Design the disc that passes a robot joint's torque from its gear to the neighbouring link. z = 0 is the face that meets the link; z points to the gear.

Gear side: a ring of Ø109.96 with its face at z = 2 and sixteen M5 threads on Ø100. The motor shaft, Ø22, ends at z = −6.5 and spins at 2,020 rpm together with the Ø30 hub keyed to it, which ends at z = 0. A 22 x 28 x 4 lip seal must sit round the shaft from z = −7 to −3. A wire tube of Ø13.92 is bonded in below it, over 4 mm.

Link side: a bore of Ø120, Ø117 below −6.5, and ten M6 screws on Ø134 with 12 mm washers, each tightened to 9 kN. The link must come off with these screws only loosened. A 3 mm screw tip points inward at z = −3, midway between two M6 screws, and sets the angle.

Stops reach 700 Nm. Make 4,000 a year.

Since the M6 screws stay in, I give the rim ten keyholes. Washers pass the 12.5 mm ends, and a 10° twist brings the shanks into 6.6 mm slots. Each washer then bears on only about 58 mm², so 9 kN presses with 155 MPa. I take 7075-T6 for reserve there, with a rim 4 mm thick.

The middle is a web 7 mm thick between the link's bore and the gear. Sixteen M5 screws through it hold the gear's ring by friction: with about 8.1 kN each, 16 × 8,100 × 0.12 × 0.05 = 780 Nm, above the 700 of a stop. A lip 3 mm high centres the ring.

A spigot 5 mm long, with 0.05 mm a side, enters the link's bore and still turns freely. A 3.3 mm groove in it takes the screw tip. The central boss holds the seal and, below it, the wire tube. Nearly everything is round, so it is turned, then milled and drilled, and anodised.

The part in CadQuery (millimetres):

```python
"""Large output flange."""

import math
import cadquery as cq

SPIGOT_SLIP = 0.05  # a side, off a spigot that is twisted home
LEAD = 0.5
CLEAR = {2: 2.4, 2.5: 2.9, 3: 3.4, 4: 4.5, 5: 5.5, 6: 6.6, 8: 9}
WASHER = {3: (3.2, 7, 0.5), 4: (4.3, 9, 0.8), 6: (6.4, 12, 1.6), 8: (8.4, 16, 1.6)}  # ISO 7089: bore, across, thick
SPLINE_Z, PILOT_LIP = 2, 3  # face of the circular spline, and the flange's lip round it
CAM_HUB_WALL = 4
OUT_SEAL_Z, TUBE_SEAT = -3, 4
KEY_IN = 3
KEY_WIDE = 3.3
KEY_DEEP = 2.2

r = 75
bolt, bolts, bolt_at = 6, 10, 67
twist, flange_t, spigot_r = 10, 4, 60
spline_r = 55
gear_bolt, out_bolts, out_bolt_at = 5, 16, 50
end_r, tube_r, seal_h, out_seal_r = 11, 7, 4, 14

port_r = r - 0.5
shaft_foot = OUT_SEAL_Z - seal_h
boss_z = shaft_foot - TUBE_SEAT
spigot_depth = max(flange_t + 1, 4)
keyhole_d = WASHER[bolt][1] + 0.5


def polar(r, angle):
    return r * math.cos(math.radians(angle)), r * math.sin(math.radians(angle))


def keyhole():
    """The track: a head passes the wide end, and a twist brings its shank home."""
    half = CLEAR[bolt] / 2
    inner, outer = bolt_at - half, bolt_at + half
    track = (
        cq.Workplane("XY")
        .moveTo(outer, 0)
        .threePointArc(polar(outer, twist / 2), polar(outer, twist))
        .lineTo(*polar(inner, twist))
        .threePointArc(polar(inner, twist / 2), (inner, 0))
        .threePointArc((bolt_at, -half), (outer, 0))
        .close()
        .extrude(flange_t)
    )
    wide_end = cq.Workplane("XY").moveTo(*polar(bolt_at, twist)).circle(keyhole_d / 2).extrude(flange_t)
    return track.union(wide_end)


web, boss_r, recess, lip = -spigot_depth, out_seal_r + 4, end_r + CAM_HUB_WALL + 1, SPLINE_Z + PILOT_LIP
spigot = spigot_r - SPIGOT_SLIP

flange = (
    cq.Workplane("XZ")
    .polyline([
        (tube_r, boss_z + LEAD), (tube_r + LEAD, boss_z),
        (boss_r - 2, boss_z), (boss_r, boss_z + 2),
        (boss_r, web),
        (spigot - LEAD, web), (spigot, web + LEAD),
        (spigot, 0), (port_r, 0),
        (port_r, flange_t), (spigot_r, flange_t),
        (spigot_r, lip),
        (spline_r + LEAD, lip), (spline_r, lip - LEAD),
        (spline_r, SPLINE_Z), (recess, SPLINE_Z),
        (recess, OUT_SEAL_Z),
        (out_seal_r + 0.3, OUT_SEAL_Z), (out_seal_r, OUT_SEAL_Z - 0.3),
        (out_seal_r, shaft_foot), (tube_r, shaft_foot),
    ])
    .close()
    .revolve(360, (0, 0, 0), (0, 1, 0))
)

track = keyhole()
for k in range(bolts):
    home = (k + 0.5) * 360 / bolts
    flange = flange.cut(track.rotate((0, 0, 0), (0, 0, 1), home))

# Takes the tip of the alignment screw.
guide_groove = (
    cq.Workplane("XY", origin=(spigot_r, 0, 2 - KEY_IN))
    .slot2D(2 * KEY_DEEP + KEY_WIDE, KEY_WIDE)
    .extrude(web)
)
flange = flange.cut(guide_groove)

out_holes = (
    cq.Workplane("XY", origin=(0, 0, web - 1))
    .polarArray(out_bolt_at, 180 / out_bolts, 360, out_bolts)
    .circle(CLEAR[gear_bolt] / 2)
    .extrude(lip - web + 2)
)
flange = flange.cut(out_holes)

result = flange
```
